- Raises a machine camera above the shelf on a rover's nose.
- Camera: 40 wide, 36 high, 46 long, with two M3 threads in its base, 20 mm apart across and 35 mm behind its front face. The lens is centred on the camera and up to 40 mm across.
- Just ahead of the shelf stands a plate, whose edge is 6.2 mm higher than the shelf's top. The lens reaches over it and needs at least 5 mm beneath it, so that its rings can be turned.
- The next camera may stand only 42 mm away, centre to centre.
- Camera and lens weigh 0.22 kg and must keep their aim on rough ground.
- Screws come up from under the shelf. 60 a year.

The lens hangs 2 mm lower than the camera's base, and the plate's edge stands 6.2 mm above the shelf. With 5 mm for fingers, the camera must rise by at least 13.2 mm. I make the foot 16 mm high, which leaves 7.8 mm under the lens.

One solid block under both screws keeps the camera from rocking, which two loose sleeves would not. It is sawn from 6061-T6 bar, 32 × 20 mm in plan, with two 3.4 mm through holes 20 mm apart. The camera's own threads do the clamping, so the foot needs none.

At 32 mm it is narrower than the camera, and neighbouring feet stay 10 mm apart. The camera's weight lies about 26 mm ahead of the foot's front edge. That pulls the screws with only 2.2 × 26 / 10 = 6 N at rest, so 20 mm of depth is enough on rough ground too.

The part in OpenSCAD (millimetres):

```openscad
// Camera foot.

$fn = 96;
eps = 0.01;

CLEAR = 3.4;  // M3 clearance holes
CAMERA_FOOT = [32, 20, 16];
CAMERA_PITCH = 20;

module holes(places, d, h) {
    for (p = places)
        translate([p[0], p[1], -eps])
            cylinder(d = d, h = h + 2 * eps);
}

module foot() {
    difference() {
        translate([-CAMERA_FOOT[0] / 2, -CAMERA_FOOT[1] / 2, 0])
            cube(CAMERA_FOOT);
        holes([[-CAMERA_PITCH / 2, 0], [CAMERA_PITCH / 2, 0]], CLEAR, CAMERA_FOOT[2]);
    }
}

foot();
```
